The starboard side of an underwater vehicle's open frame; nearly everything bolts to it. One a year, for chlorinated water. Positions are x aft of the hull's middle / z above the floor, in mm.

- Cross members, 332 long between side plates whose inner faces are 330 apart, held square by M4 screws from outside: -452, -420/202; -367/209, 227; -462, -430, -398/26; -450, -430/102 (a short bar, held at this end only); -345, -325/91; ±260/105, 141; 430, 454/116.
- Rail fittings, M4 through: -389, -358, -327, 225, 289, 302, 318/251.
- M5 through: hull ±78/153.5, 166.5; valve box -78, -48/25, 93. M6 rods: 337, 453/190.
- Screwed on from outside, into the plate itself: M4 at -35, -21/240; 369, 397/24.5; 406/73; 383/179. M5 at -236, -16/115, 129; -354, -336, 236, 254/19.
- Battery plugs pass at 385/205 and 415/204; a 94 mm thruster draws water through at -335/150.
- Lifting point at x 394: 140 N.

Acetal sheet, 10 mm thick, does not corrode, weighs little in water and is thick enough to take the M4 and M5 threads directly. It is routed with its inner face up, so the outline, the windows and the seats for the cross members come from one set-up; the threads follow in a jig.

The members are 2 mm longer than the gap between the plates, so each gets a seat 1 mm deep. It fits the member's locating edges with 0.15 mm each side and runs out past the others, where the cutter leaves a 4 mm radius.

Windows take out material between the screw groups and let water and cables through. One lies in front of the thruster, and a 92 x 60 mm ellipse leaves room to unscrew the battery plugs.

The stern lifting eye is part of the plate. Above its 22 x 13 mm slot 7.5 mm remains: 140 x 22/8 over 94 mm³ is about 4 MPa.

CAD program (build123d, mm):

```python
"""Starboard plate."""

from build123d import *

CLEAR = {3: 3.4, 4: 4.5, 5: 5.5, 6: 6.6, 10: 10.2}
SHEET = 3
HEAVY = 4
ACETAL = 10
SEAT, SEAT_PLAY, SEAT_R = 1, 0.3, 4  # each cross member is located by a seat in the side plates
FRAME_BOTTOM, FRAME_TOP = 6, 260
NOSE_Z, TAIL_Z = 190, 132
PLATE_OUTLINE = [(-486, NOSE_Z, 2), (-436, FRAME_TOP, 22), (436, FRAME_TOP, 42), (470, 222, 25), (468, 176, 16), (422, 168, 8),
                 (422, 128, 6), (470, 128, 4), (470, 100, 10), (442, 86, 15), (438, 40, 20), (408, FRAME_BOTTOM, 30),
                 (-478, FRAME_BOTTOM, 18), (-496, 38, 14), (-456, 116, 18), (-412, 130, 14), (-410, NOSE_Z, 14)]
PLATE_WINDOWS = [
    [(-390, 100, 16), (-305, 100, 22), (-266, 162, 20), (-268, 194, 14), (-390, 194, 12)],
    [(-474, 36, 10), (-346, 36, 14), (-324, 82, 10), (-442, 82, 14)],
    [(-220, 176, 14), (22, 176, 16), (56, 226, 10), (-62, 228, 30), (-95, 242, 30), (-184, 242, 22)],
    [(50, 177, 10), (158, 177, 14), (184, 204, 14), (244, 204, 8), (250, 177, 10), (326, 177, 12), (326, 242, 12), (92, 242, 22)],
    [(-240, 139, 7), (-165, 139, 7), (-165, 157, 7), (-240, 157, 7)],
    [(-316, 34, 10), (-112, 34, 14), (-92, 94, 14), (-264, 94, 16)],
    [(5, 112, 14), (203, 112, 14), (203, 143, 14), (5, 143, 14)],
    [(-38, 34, 10), (138, 34, 12), (164, 94, 12), (-4, 98, 18)],
    [(164, 32, 10), (386, 32, 18), (406, 92, 12), (200, 92, 16)],
    [(273, 112, 12), (364, 112, 10), (356, 146, 12), (273, 146, 12)],
]
ROUND_WINDOW, ROUND_WINDOW_D = (236, 128), 30
POD_WINDOW, POD_WINDOW_SIZE = (396, 217), (92, 60)
RAIL_SCREW_Z = 251
EYE_X, EYE_SCREWS, EYE_SLOT, EYE_SLOT_RISE, EYE_RISE = -358, (-31, 0, 31), (22, 13), 19, 33
STERN_EYE_X, STERN_EYE_BLEND = 394, 10
FOOT_X = (-345, 245)
FOOT_SCREW = 9
FOOT_SCREW_Z = 19
TAB_HOLE, TAB_H = 16, 24  # from the outer face of a bent cross member to its screws, and to the end of its tabs
NOSE_BAR_X, NOSE_ARM, NOSE_SCREW_X, TAIL_BAR_X, TAIL_SCREW_X = -502, 92, (-452, -420), (416, 531), (430, 454)
BAR_W, BAR_SCREW = 40, 10
HYDROPHONE_BAR_X = -440
HYDROPHONE_Z = 102
PAD_X = 30
SURGE_Z = 122
RAIL_SCREWS = [(x, z) for x in (-236, -16) for z in (-7, 7)]
HEAVE_X = 257
BEAM_X, BEAM_Z, BEAM_H, BEAM_TAB, BEAM_TAB_H, BEAM_SCREW = HEAVE_X - PAD_X - SHEET, 123, 52, 36, 44, 18
BOW_SWAY_X = -335
SWAY_BAR_Z = 91
BLOCK_SIDE_SCREW = 32
LUG_X = 78
LUG_Z = 160
LUG_SCREW = 6.5
BULKHEAD_X = -383
BULKHEAD_SCREW_Z = (209, 227)
BULKHEAD_TAB_Z = (200, 237)
DOWN_CAMERA_X, CAMERA_TRAY_Z, CAMERA_TRAY_W, CAMERA_TRAY_SCREWS = -430, 10, 80, (-32, 0, 32)
POD_X = 395
POD_Z = 212
TIE_X = 58
TIE_DROP = 22
BRIDGE_X = -28
BRIDGE_SCREW_Z = 240
BRIDGE_SCREW = 7
BOTTLE_X = 214
HOLDER_Z = (180, RAIL_SCREW_Z)
HOLDER_SCREW = 10
REGULATOR_X = 310
REGULATOR_SCREW = 8
TETHER_X = -172
CLIP_SCREW = 13
VALVE_X = -63
VALVE_Z = 59
VALVE_MOUNTS = [(x, y) for x in (-15, 15) for y in (-34, 34)]
GRIPPER_X = 383
GRIPPER_TOP = 80
STROKE = 25
CLEVIS_Z = -18
CRANK_DROP = 25
JAW_X = 14
JAW_Z = CLEVIS_Z - CRANK_DROP - STROKE / 2
GRIPPER_SCREWS = [(-JAW_X, JAW_Z), (JAW_X, JAW_Z), (23, -7)]
STEADY_SCREW_Z = 99
SWITCH_X = 284
SWITCH_SCREW_Z = (163, RAIL_SCREW_Z)
LANYARD_AT = (312, 163)
Z = Vector(0, 0, 1)
SIDES = (-1, 1)
ON_BASE = (Align.CENTER, Align.CENTER, Align.MIN)


def outline(corners):
    """A sketch through corners (x, y, radius)."""
    with BuildSketch() as sketch:
        Polygon(*[c[:2] for c in corners])
        for x, y, radius in corners:
            if radius:
                fillet(sketch.vertices().sort_by_distance((x, y, 0))[0], radius)
    return sketch.sketch


def level(points, z):
    return [(x, y, z) for x, y in points]


def moved(points, by):
    return [(x + by[0], y + by[1]) for x, y in points]


def drilled(points, along, d, depth):
    with Locations(*[Plane(p, z_dir=along) for p in points]):
        Cylinder(d / 2, depth, align=ON_BASE, mode=Mode.SUBTRACT)


def plate_holes(side):
    """{diameter: [(x, z)]} of one side plate; 4 and 5 are threads."""
    def pair(x, z, half):
        return [(x - half, z), (x + half, z)]

    loose = [(x, NOSE_Z - HEAVY + TAB_HOLE) for x in NOSE_SCREW_X] + [(x, TAIL_Z - TAB_HOLE) for x in TAIL_SCREW_X]
    loose += [(BULKHEAD_X + TAB_HOLE, z) for z in BULKHEAD_SCREW_Z] + [(DOWN_CAMERA_X + x, CAMERA_TRAY_Z + TAB_HOLE) for x in CAMERA_TRAY_SCREWS]
    loose += [(a * (BEAM_X + BEAM_TAB), BEAM_Z + b * BEAM_SCREW) for a in SIDES for b in SIDES]
    loose += pair(BOW_SWAY_X, SWAY_BAR_Z, BAR_SCREW)
    loose += [(EYE_X + x, RAIL_SCREW_Z) for x in EYE_SCREWS] + pair(side * HEAVE_X, RAIL_SCREW_Z, BLOCK_SIDE_SCREW)
    large = [(a * LUG_X, LUG_Z + b * LUG_SCREW) for a in SIDES for b in SIDES]
    if side < 0:
        loose += [p for z in HOLDER_Z for p in pair(BOTTLE_X, z, HOLDER_SCREW)] + [(SWITCH_X, z) for z in SWITCH_SCREW_Z] + [LANYARD_AT]
    else:
        loose += pair(REGULATOR_X, RAIL_SCREW_Z, REGULATOR_SCREW) + pair(HYDROPHONE_BAR_X, HYDROPHONE_Z, BAR_SCREW)
        large += moved(VALVE_MOUNTS, (VALVE_X, VALVE_Z))
    small_threads = pair(BRIDGE_X, BRIDGE_SCREW_Z, BRIDGE_SCREW) + moved(GRIPPER_SCREWS, (GRIPPER_X, GRIPPER_TOP))
    small_threads += [(GRIPPER_X, GRIPPER_TOP + STEADY_SCREW_Z)] + [(TETHER_X + CLIP_SCREW, RAIL_SCREW_Z)] * (side < 0)
    large_threads = moved(RAIL_SCREWS, (0, SURGE_Z)) + [p for x in FOOT_X for p in pair(x, FOOT_SCREW_Z, FOOT_SCREW)]
    return {CLEAR[4]: loose, CLEAR[5]: large, CLEAR[6]: pair(POD_X, POD_Z - TIE_DROP, TIE_X), 4: small_threads, 5: large_threads}


def plate_seats(side):
    """(x0, z0, x1, z1) of the seats in one side plate; a seat fits its member on one or two edges, and runs out past the others."""
    fit, past = SEAT_PLAY / 2, SEAT_R

    def lying(x0, z0, x1, z1):
        return x0 - past, z0 - fit, x1 + past, z1 + fit

    seats = [lying(x, BEAM_Z - BEAM_H / 2, x + BEAM_TAB_H, BEAM_Z + BEAM_H / 2) for x in (-BEAM_X - BEAM_TAB_H, BEAM_X)]
    seats += [lying(BULKHEAD_X, BULKHEAD_TAB_Z[0], BULKHEAD_X + TAB_H, BULKHEAD_TAB_Z[1]),
              lying(NOSE_BAR_X, NOSE_Z - HEAVY - past, NOSE_BAR_X + NOSE_ARM, NOSE_Z - HEAVY + TAB_H),
              lying(TAIL_BAR_X[0], TAIL_Z - TAB_H, TAIL_BAR_X[1], TAIL_Z + past),
              (DOWN_CAMERA_X - CAMERA_TRAY_W / 2 - fit, 0, DOWN_CAMERA_X + CAMERA_TRAY_W / 2 + fit, CAMERA_TRAY_Z + TAB_H + 2 * past)]
    bars = [(BOW_SWAY_X, SWAY_BAR_Z)] + [(HYDROPHONE_BAR_X, HYDROPHONE_Z)] * (side > 0)
    return seats + [lying(x - BAR_W / 2, z - ACETAL / 2, x + BAR_W / 2, z + ACETAL / 2) for x, z in bars]


side = 1

with BuildPart() as plate:
    with BuildSketch() as plan:
        add(outline(PLATE_OUTLINE))
        with Locations((STERN_EYE_X, RAIL_SCREW_Z)):
            add(outline([(-30, 0, 0), (30, 0, 0), (11, EYE_RISE, 14), (-11, EYE_RISE, 14)]))
        roots = [plan.vertices().sort_by_distance((STERN_EYE_X + a * 25, FRAME_TOP, 0))[0] for a in SIDES]
        fillet(roots, STERN_EYE_BLEND)
        with Locations((STERN_EYE_X, RAIL_SCREW_Z + EYE_SLOT_RISE)):
            SlotOverall(*EYE_SLOT, mode=Mode.SUBTRACT)
        for window in PLATE_WINDOWS:
            add(outline(window), mode=Mode.SUBTRACT)
        with Locations(ROUND_WINDOW):
            Circle(ROUND_WINDOW_D / 2, mode=Mode.SUBTRACT)
        with Locations(POD_WINDOW):
            Ellipse(POD_WINDOW_SIZE[0] / 2, POD_WINDOW_SIZE[1] / 2, mode=Mode.SUBTRACT)
    extrude(amount=ACETAL)
    with BuildSketch(Plane.XY.offset(0 if side < 0 else ACETAL - SEAT)):
        for x0, z0, x1, z1 in plate_seats(side):
            with Locations(((x0 + x1) / 2, (z0 + z1) / 2)):
                RectangleRounded(x1 - x0, z1 - z0, SEAT_R)
    extrude(amount=SEAT, mode=Mode.SUBTRACT)
    for d, points in plate_holes(side).items():
        drilled(level(points, 0), Z, d, ACETAL)

result = plate.part
```
